- The pivot on which one blade of a robotic mower swings.
- Datum: the blade's outer face, where the screw's head lies; depth is measured from there into the disc.
- Blade: 0.6 mm thick, 5.7 mm hole. It must swing freely when the screw is tight.
- Disc: seat at 1.1 mm depth, flush with the end of a threaded M4 insert, 5 mm across and 6 mm long. The hole is open for at least 9.5 mm.
- The blade pulls sideways with 15 N at 2,800 rpm, and strikes stones.
- The head faces the ground and runs through grass.
- The owner changes blades with a hand tool.
- Wet grass and sap, all season.
- 300,000 a year, three per mower.

The screw has to be tight while the blade stays loose, so a shoulder sets the gap. It is 1.1 mm long and seats on the end of the insert, which leaves the 0.6 mm blade 0.5 mm of free play. At 5.5 mm across, it has 0.2 mm clearance in the blade's hole.

The head is 10 mm across, overlapping the hole by more than 2 mm all round so that a worn blade can't slip off. It is only 2.6 mm high with a sloping edge, so that grass slides over it. A 3 mm hexagon socket, 1.8 mm deep, suits a common key.

Below the shoulder a 3.1 mm neck, 1.1 mm long, lets the shoulder seat fully. The M4 thread then runs to 9.1 mm depth and engages the insert over 4.9 mm.

With a plain thread, nothing but its tightness holds the screw when the blade strikes stones, and a screw that works out lets a blade fly. So the thread carries a nylon locking patch from 3 to 7 mm depth, which lies within the insert and leaves the tip free to start by hand. The patch wears, so new screws go in with new blades.

At 300,000 a year the screw is cold headed from 304 wire, with the thread rolled, and passivated against sap and water. The neck is thinner than the 3.55 mm blank that the thread is rolled on, so heading can't form it; it is turned in before the thread is rolled. The locking patch goes on last, because passivating acid attacks nylon.

CAD program (FreeCAD, mm):

```python
"""Blade screw. M4 shoulder screw; z = 0 is the face that carries the blade. The head is drawn upward, so depth into the disc runs toward -z."""

import math
import FreeCAD as App
import Part
from FreeCAD import Vector

SHOULDER_D, SHOULDER_L, BLADE_SCREW_HEAD, BLADE_SCREW_SOCKET, BLADE_SCREW_L = 5.5, 1.1, (10, 2.6), (3, 1.8), 8
NECK_D, NECK_L = 3.1, 1.1  # thread relief of the blade screw


def polar(r, angle, x=0, y=0):
    return x + r * math.cos(math.radians(angle)), y + r * math.sin(math.radians(angle))


def post(x, y, start, end, d):
    """A round boss or hole, d across."""
    return Part.makeCylinder(d / 2, abs(end - start), Vector(x, y, min(start, end)))


def hexagon(flats, start, end):
    corners = [Vector(*polar(flats / math.sqrt(3), a), start) for a in range(0, 360, 60)]
    return Part.Face(Part.makePolygon(corners + corners[:1])).extrude(Vector(0, 0, end - start))


(d, crown), (flats, depth) = BLADE_SCREW_HEAD, BLADE_SCREW_SOCKET
head = post(0, 0, 0, 1.2, d)
bevel = Part.makeCone(d / 2, d / 2 - 1.5, crown - 1.2, Vector(0, 0, 1.2))
shoulder = post(0, 0, 0, -SHOULDER_L, SHOULDER_D)
neck = post(0, 0, -SHOULDER_L, -SHOULDER_L - NECK_L, NECK_D)
# the thread carries a nylon locking patch from z = -3 to -7, which isn't drawn
thread = post(0, 0, -SHOULDER_L - NECK_L, -SHOULDER_L - BLADE_SCREW_L, 4)

screw = head.multiFuse([bevel, shoulder, neck, thread]).removeSplitter()
screw = screw.cut(hexagon(flats, crown, crown - depth))

result = screw
Part.show(result)
```
